- Job: hold two plastic troughs, pushed in from opposite directions along one line, against being pulled apart. It must let them in by hand.
- Datum: centre of a round 12.7 mm seat. A 6.35 mm screw with a 12.7 mm washer face clamps the part there.
- Trough faces pass 16.5 to 18.4 mm above the seat, 16 at worst, and stop 4.4 mm short of centre on either side.
- A wall lies 11.4 to 14.8 mm above the seat. It has two windows, 19.5 mm wide, from 8 to 28 mm either side of centre along the run.
- Two ribs parallel to the run, 27 mm apart, stand 6 mm outward past the seat; stay within that depth.
- Pull: 60 N from each trough, away from centre.
- Release: backing the screw off 6.3 mm must bring everything below 16 mm above the original seat.
- Indoor air, repeated use, 100,000 a year.

A smooth plastic wall offers nothing to hook, so the part has to bite. Two arms fold back from a flat base at 45° toward the centre. A trough slides in past them; a pull tries to stand them up and drives their pointed teeth deeper.

The teeth reach 21.5 mm above the seat, so the troughs bend them back by 3.1 to 5 mm, and by 5.5 at worst. Backed off 6.3 mm, they can retreat to 15.2 mm, clear of the troughs.

Hard 301 stainless, 0.5 mm thick, stays below its 965 MPa yield in the fold: at worst an estimated 865 MPa, or 955 under pull, which is still to be tested. At 0.7 mm it would pass yield and take a set.

The arms are 17.5 mm wide, 1 mm clear of the windows either side. Flanges 5 mm high stiffen the 26 mm back and bear on the ribs when the screw turns. A progressive die and a multi-slide suit the volume; passivating leaves the teeth sharp.

The model, in FreeCAD:

```python
"""Spring clip. The back bears on z = 0; the arms rise toward the troughs, and the flanges point away."""

import FreeCAD as App
import Part
from FreeCAD import Vector
from math import cos, radians, sin

SEAT = 16  # from the clip's back to a trough face at its nearest
STRIP, FOLD_R, BEND_R, NOTCH_R, CLIP_HOLE = 0.5, 2, 3, 2.3, 6.8  # the arms fold across the grain, the flanges bend along it
CLIP_LENGTH, CLIP_WIDTH = 72, 26
FLANGE_LENGTH, FLANGE_HEIGHT = 63.5, 5  # the flanges' ends are cut at 45 degrees in the flat, and run out into the arms
ARM_WIDTH, ARM_ANGLE = 17.5, 45
BITE = 5.5
TEETH, TOOTH, GULLET = 5, 2.5, 0.6  # the points sink into the trough, and a pull wedges them deeper
FOLD_Y, FLANGE_X = CLIP_LENGTH / 2 - FOLD_R - STRIP, CLIP_WIDTH / 2 - BEND_R - STRIP  # where the bends begin
FLANGE_BEND, FLANGE_LEG = radians(90) * (BEND_R + STRIP / 2), FLANGE_HEIGHT - BEND_R - STRIP  # in the flat
RUN_OUT = FLANGE_LENGTH / 2 + FLANGE_X - ARM_WIDTH / 2  # where a flange's end meets the arm's side
ARM_Y, ARM_Z = FOLD_Y + FOLD_R * sin(radians(ARM_ANGLE)), FOLD_R + FOLD_R * cos(radians(ARM_ANGLE))
ARM = (SEAT + BITE - ARM_Z - STRIP * cos(radians(ARM_ANGLE))) / sin(radians(ARM_ANGLE))
ORIGIN, X, Y = Vector(0, 0, 0), Vector(1, 0, 0), Vector(0, 1, 0)


def polygon(points):
    """The flat face within a closed outline."""
    return Part.Face(Part.makePolygon([*points, points[0]]))


def teeth(tip):
    """The toothed end of an arm in its own plane, as (across, along)."""
    pitch, points = ARM_WIDTH / TEETH, []
    for k in range(TEETH):
        x, foot = ARM_WIDTH / 2 - (k + 0.5) * pitch, (pitch - GULLET) / 2
        points += [(x + foot, tip - TOOTH), (x, tip), (x - foot, tip - TOOTH)]
    return [(ARM_WIDTH / 2, tip - TOOTH), *points[1:-1], (-ARM_WIDTH / 2, tip - TOOTH)]


def slant(radius):
    """The line of a flange's end round the bend at a radius, run on a little past both ends of the bend."""
    points = []
    for k in range(-1, 11):
        turn = radians(10 * k)
        points.append(Vector(
            FLANGE_X + radius * sin(turn),
            FLANGE_LENGTH / 2 - (BEND_R + STRIP / 2) * turn,
            -BEND_R - STRIP + radius * cos(turn),
        ))
    curve = Part.BSplineCurve()
    curve.interpolate(points)
    return curve.toShape()


def flange():
    """A stiffening flange; its slanting ends wind round the bend."""
    axis_z, end = -BEND_R - STRIP, FLANGE_LENGTH / 2
    scrap = Part.makeRuledSurface(slant(BEND_R - STRIP), slant(BEND_R + 2 * STRIP)).extrude(Y * (2 * FLANGE_BEND))
    blank = end + STRIP  # overlong, for the scrap to trim
    bend = polygon([
        Vector(FLANGE_X, -blank, -STRIP),
        Vector(FLANGE_X, blank, -STRIP),
        Vector(FLANGE_X, blank, 0),
        Vector(FLANGE_X, -blank, 0),
    ]).revolve(Vector(FLANGE_X, 0, axis_z), Y, 90)
    bend = bend.cut(scrap).cut(scrap.mirror(ORIGIN, Y))
    root, tip = end - FLANGE_BEND, end - FLANGE_BEND - FLANGE_LEG
    leg = polygon([
        Vector(FLANGE_X + BEND_R, y, z)
        for y, z in [(-root, axis_z), (-tip, -FLANGE_HEIGHT), (tip, -FLANGE_HEIGHT), (root, axis_z)]
    ]).extrude(X * STRIP)
    return bend.fuse(leg)


# a quarter of the back
back = polygon([
    Vector(x, y, -STRIP)
    for x, y in [(0, 0), (FLANGE_X, 0), (FLANGE_X, FLANGE_LENGTH / 2), (ARM_WIDTH / 2, RUN_OUT), (ARM_WIDTH / 2, FOLD_Y), (0, FOLD_Y)]
]).extrude(Vector(0, 0, STRIP))
notch = Vector(ARM_WIDTH / 2, RUN_OUT, -STRIP / 2)
back = back.makeFillet(NOTCH_R, [min(back.Edges, key=lambda edge: edge.CenterOfMass.distanceToPoint(notch))])

fold = polygon([
    Vector(-ARM_WIDTH / 2, FOLD_Y, -STRIP),
    Vector(ARM_WIDTH / 2, FOLD_Y, -STRIP),
    Vector(ARM_WIDTH / 2, FOLD_Y, 0),
    Vector(-ARM_WIDTH / 2, FOLD_Y, 0),
]).revolve(Vector(0, FOLD_Y, FOLD_R), X, 180 - ARM_ANGLE)

arm = polygon([
    Vector(across, ARM_Y - along * cos(radians(ARM_ANGLE)), ARM_Z + along * sin(radians(ARM_ANGLE)))
    for across, along in [(-ARM_WIDTH / 2, 0), (ARM_WIDTH / 2, 0), *teeth(ARM)]
]).extrude(Vector(0, sin(radians(ARM_ANGLE)), cos(radians(ARM_ANGLE))) * STRIP)

half = back.multiFuse([back.mirror(ORIGIN, X), fold, arm])
side = flange()
clip = half.multiFuse([half.mirror(ORIGIN, Y), side, side.mirror(ORIGIN, X)]).removeSplitter()
clip = clip.cut(Part.makeCylinder(CLIP_HOLE / 2, STRIP, Vector(0, 0, -STRIP)))

result = clip
Part.show(result)
```
